- Carries torque from an air drive's socket down to a valve's stem.
- Datum: the joint face between valve and drive.
- Stem: square, 10.94 mm across flats, corners on 14 mm, ending 11 mm above the datum. A flat plate around it, level with the datum, supports this part.
- Socket: ISO 5211 double square of 17 mm, 23 mm over its corners, open from 3 to 19 mm above the datum.
- The drive is lowered over this part blind, so it must find its way in.
- 25 Nm in service, either way; 91 Nm if the valve is blocked.
- Outdoor damp; 5,000 a year.

The part is a square in a square, with little wall between them: (16.94 - 11) / 2 = 3 mm. At 91 Nm the stem's flats press on it with about 3 x 91,400 / (4 x 9 x 4.37²) = 400 MPa. That calls for 17-4PH, which yields at about 1,000 MPa and doesn't rust.

The outside is milled to 16.94 mm across flats, with corners turned to 22 mm to clear the socket's. The 11 mm hole goes right through, so it can be broached. Its corners have R0.8 and stay clear of the stem's.

The length is 18 mm: 15 mm sit in the socket, with 1 mm free above, so the sleeve never holds the drive off its joint face.

A 30° lead-in around the top guides the drive on. A countersink at the bottom does the same for the stem.

The model, in FreeCAD:

```python
"""Drive sleeve."""

import FreeCAD as App
import Part
from FreeCAD import Vector
from math import radians, tan

STEM_SQUARE, SQUARE_D = 11, 14  # ISO 5211 square, and the diameter over the stem's corners
SOCKET = 17
SLEEVE_D, SLEEVE_L, SLEEVE_R, DRIVE_LEAD = 22, 18, 0.8, 1
RUN = 0.06

Z = Vector(0, 0, 1)
half = (SOCKET - RUN) / 2
lead_l = DRIVE_LEAD / tan(radians(30))
lead_z = SLEEVE_L - lead_l

# Square body, with the lead on its four flats
y = -SLEEVE_D / 2
profile = Part.makePolygon([
    Vector(-half, y, 0),
    Vector(half, y, 0),
    Vector(half, y, lead_z),
    Vector(half - DRIVE_LEAD, y, SLEEVE_L),
    Vector(-half + DRIVE_LEAD, y, SLEEVE_L),
    Vector(-half, y, lead_z),
    Vector(-half, y, 0),
])
flats = Part.Face(profile).extrude(Vector(0, SLEEVE_D, 0))
square = flats.common(flats.rotated(Vector(0, 0, 0), Z, 90))

# Round body, with the lead on its rim
barrel = Part.makeCylinder(SLEEVE_D / 2, lead_z)
rim = Part.makeCone(SLEEVE_D / 2, SLEEVE_D / 2 - DRIVE_LEAD, lead_l, Vector(0, 0, lead_z))
sleeve = square.common(barrel.fuse(rim))

# Square hole for the stem
hole = Part.makeBox(STEM_SQUARE, STEM_SQUARE, SLEEVE_L,
                    Vector(-STEM_SQUARE / 2, -STEM_SQUARE / 2, 0))
corners = [e for e in hole.Edges if e.BoundBox.ZLength > SLEEVE_L / 2]
hole = hole.makeFillet(SLEEVE_R, corners)
sleeve = sleeve.cut(hole)

# Countersink, turned so that its seam lies in a corner of the hole
sink = Part.makeCone(SQUARE_D / 2, 0, SQUARE_D / 2)
sleeve = sleeve.cut(sink.rotated(Vector(0, 0, 0), Z, 45))

result = sleeve
Part.show(result)
```
